A 2000 A drawout breaker's moulded case stands between two earthed side plates; this is the right one. Coordinates (y rearward, z up) start at the pole shaft's axis; "inboard" is from the case side.

- Shaft bush: 20 mm, 7.3 kN in a fault (estimate).
- Case, M5: y 26 and 130, z −132 and 122.
- Rail studs, 10 mm: (−6, −32), (114, −39).
- Tie rod and guard, M5: (−4, −138), (−24, −138), (11, −138).
- Shutter stud, 6 mm: (100, 83).
- Interlock pivot, 7 mm: (8, 72); its 5 mm pin crosses at (−22, 72), rising 2.9.
- Cover, M4: y −55.5, z −140 and 128, 5.5 inboard.
- Deck, M4: z 158.2, y −32 and 2, 9.5 inboard.
- Earthing leaf, 2.5 to 32.5 inboard, pressing up at z −151: y 34 connected, y 84 disconnected; touches earlier.
- Flat lifting hook; no opening for a 12 mm finger.
- 3,000 yearly.

Nearly everything at the breaker's side meets in this plate, so it is one piece of 3.04 mm mild steel, laser-cut, bent and zinc plated. At 3,000 a year that avoids a large press tool.

The shaft's bush sits directly in the sheet. In a fault it bears with 7300 / (20 × 3.04) = 120 MPa, which mild steel stands.

Bent tabs replace separate brackets. Two at the front take the cover, and a flange at the top takes the deck; their holes are sized for M4 weld nuts. A foot 112 mm long turns in under the case and is the earthing face. It starts 10 mm ahead of the leaf's connected position and reaches 52 mm behind its disconnected one, so the breaker is earthed well before it gets there.

The interlock pin has a slot 6 mm wide, whose lower end is also its stop. The slot for the lifting hook is 9 mm wide, too narrow for a finger.

The model, in FreeCAD:

```python
"""Right cheek. The pole shaft's axis lies at y 126, z 200; x runs outward from the breaker's middle, and the case's side is at x 142.5."""

import math
import FreeCAD as App
import Part
from FreeCAD import Vector

GA11 = 3.04
TIGHT = 0.02  # a dowel's seat is reamed so far under its size
CLEAR = {3: 3.4, 4: 4.5, 5: 5.5, 6: 6.6, 8: 9}  # clearance holes, ISO 273
WELD_NUT = {4: (5, 7, 3.5), 5: (6, 9, 4.2)}  # DIN 928: hole, square, height
SKID_X = 110
SKID_Y = 150
RIVET_HOLE = 7
RIVET_SINK = 8.8
BODY_STUDS = [(120, 168), (240, 161)]
STUD_HOLE = 10.1
SHUTTER_STUD = (226, 283)
BODY_Z0 = 52
CASE_X = 142.5
CASE_Y0 = 146
CASE_Y1 = 262
END_WALL = 12
CHEEK_X = CASE_X + GA11
WALL_SCREW_Y = (CASE_Y0 + END_WALL / 2, CASE_Y1 - END_WALL / 2)
CHEEK_SCREWS = [(y, z) for y in WALL_SCREW_Y for z in (68, 322)]
TIE_ROD_AT = (122, 62)
DECK_Z, DECK_SCREWS = 358.24, [(s * 133, y) for s in (-1, 1) for y in (94, 128)]
COVER_END = 70.5
COVER_SCREWS = [(s * 137, z) for s in (-1, 1) for z in (60, 328)]
POLE_SHAFT = (126, 200)
END_BUSH = 20
INTERLOCK_PIVOT = (134, 272)
INTERLOCK_FEELER = (-30, 0)
GUARD_SCREWS = [(102, 62), (137, 62)]


def polar(r, angle, about=(0, 0)):
    return (about[0] + r * math.cos(math.radians(angle)), about[1] + r * math.sin(math.radians(angle)))


def heading(a, b):
    return math.degrees(math.atan2(b[1] - a[1], b[0] - a[0]))


def plus(a, b):
    return (a[0] + b[0], a[1] + b[1])


def place(axis, point, along):
    """The 3D point that lies so far along an axis, with the other two coordinates from point."""
    a, b = point[:2]
    if axis == "x":
        return Vector(along, a, b)
    if axis == "y":
        return Vector(a, along, b)
    return Vector(a, b, along)


def outline(axis, along, corners):
    """A polygon across an axis; a third number rounds that corner."""
    stops = []
    for i, corner in enumerate(corners):
        p = place(axis, corner, along)
        u = (place(axis, corners[i - 1], along) - p).normalize()
        v = (place(axis, corners[(i + 1) % len(corners)], along) - p).normalize()
        radius = corner[2] if len(corner) > 2 else 0
        if radius:
            half = u.getAngle(v) / 2
            reach = radius / math.tan(half)
            middle = p + (u + v).normalize() * (radius / math.sin(half) - radius)
            stops.append((p + u * reach, middle, p + v * reach))
        else:
            stops.append((p, None, p))
    edges = []
    for before, (start, middle, end) in zip(stops[-1:] + stops[:-1], stops):
        edges.append(Part.LineSegment(before[2], start).toShape())
        if middle is not None:
            edges.append(Part.Arc(start, middle, end).toShape())
    return Part.Face(Part.Wire(edges))


def slot(a, b, width):
    """An upright slot through the plate, from the lower centre a to the upper centre b."""
    r = width / 2
    p = [Vector(CASE_X, y, z) for y, z in (
        (a[0] + r, a[1]), (b[0] + r, b[1]), (b[0], b[1] + r),
        (b[0] - r, b[1]), (a[0] - r, a[1]), (a[0], a[1] - r))]
    wire = Part.Wire([
        Part.LineSegment(p[0], p[1]).toShape(),
        Part.Arc(p[1], p[2], p[3]).toShape(),
        Part.LineSegment(p[3], p[4]).toShape(),
        Part.Arc(p[4], p[5], p[0]).toShape(),
    ])
    return Part.Face(wire).extrude(Vector(GA11, 0, 0))


def folded(t, r, *path):
    """The edge of a sheet of thickness t along a middle line, bent with inner radius r."""
    ways = [heading(a, b) for a, b in zip(path, path[1:])]
    left, right = [], []
    for p, before, after in zip(path, ways[:1] + ways, ways + ways[-1:]):
        turn = (after - before + 180) % 360 - 180
        reach = t / 2 / math.cos(math.radians(turn / 2))
        radii = (0, 0) if abs(turn) < 1e-6 else (r, r + t) if turn > 0 else (r + t, r)
        left.append((*polar(reach, before + turn / 2 + 90, p), radii[0]))
        right.append((*polar(reach, before + turn / 2 - 90, p), radii[1]))
    return left + right[::-1]


def pad(axis, start, end, corners):
    """Extrudes an outline along an axis from start to end."""
    return outline(axis, start, corners).extrude(place(axis, (0, 0), end - start))


def holes(axis, start, end, d, centres):
    return [Part.makeCylinder(d / 2, end - start, place(axis, c, start), place(axis, (0, 0), 1)) for c in centres]


def rivet_hole(centre):
    """A hole that is countersunk at the outside of the plate."""
    sunk = (RIVET_SINK - RIVET_HOLE) / 2
    start, inward = place("x", centre, CHEEK_X), Vector(-1, 0, 0)
    return [
        Part.makeCylinder(RIVET_HOLE / 2, GA11, start, inward),
        Part.makeCone(RIVET_SINK / 2, RIVET_HOLE / 2, sunk, start, inward),
    ]


def cheek():
    """A side plate of the breaker, with two tabs for the cover, a flange for the deck and a foot under the case."""
    x, r = CASE_X + GA11 / 2, 2
    front, top = COVER_END + 8, DECK_Z - 8
    plate = pad("x", CASE_X, CHEEK_X, [(front, BODY_Z0), (SKID_Y - 4, BODY_Z0), (SKID_Y - 4, BODY_Z0 + 4), (CASE_Y1, BODY_Z0 + 4), (CASE_Y1, top, 3),
                                       (front, top, 3), (front, 316), (COVER_END, 316), (COVER_END, 72), (front, 72)])
    folds = [pad("y", SKID_Y, CASE_Y1, folded(GA11, r, (x, BODY_Z0 + 6), (x, BODY_Z0 - GA11 / 2), (SKID_X, BODY_Z0 - GA11 / 2)))]
    for _, z in COVER_SCREWS[:2]:
        folds.append(pad("z", z - 8, z + 8, folded(GA11, r, (x, front + 2), (x, COVER_END + GA11 / 2), (128, COVER_END + GA11 / 2))))
    folds.append(pad("y", 85, 137, folded(GA11, r, (x, top - 2), (x, DECK_Z - GA11 / 2), (126, DECK_Z - GA11 / 2))))
    body = plate.multiFuse(folds).removeSplitter()
    return body.cut([
        *holes("y", COVER_END, COVER_END + GA11, WELD_NUT[4][0], COVER_SCREWS[2:]),
        *holes("z", DECK_Z - GA11, DECK_Z, WELD_NUT[4][0], DECK_SCREWS[2:]),
        *holes("x", CASE_X, CHEEK_X, CLEAR[5], [*CHEEK_SCREWS, TIE_ROD_AT, *GUARD_SCREWS]),
        *holes("x", CASE_X, CHEEK_X, STUD_HOLE, BODY_STUDS),
        *holes("x", CASE_X, CHEEK_X, 6 - TIGHT, [SHUTTER_STUD]),
        *holes("x", CASE_X, CHEEK_X, END_BUSH, [POLE_SHAFT]),
        slot((134, 306), (134, 334), 9),  # for the flat hook of the lifting yoke, too narrow for a finger
    ])


feeler = plus(INTERLOCK_PIVOT, INTERLOCK_FEELER)
result = cheek()
result = result.cut(slot(plus(feeler, (0, 0.5)), plus(feeler, (0, 2.5)), 6))
for tool in rivet_hole(INTERLOCK_PIVOT):
    result = result.cut(tool)

Part.show(result)
```
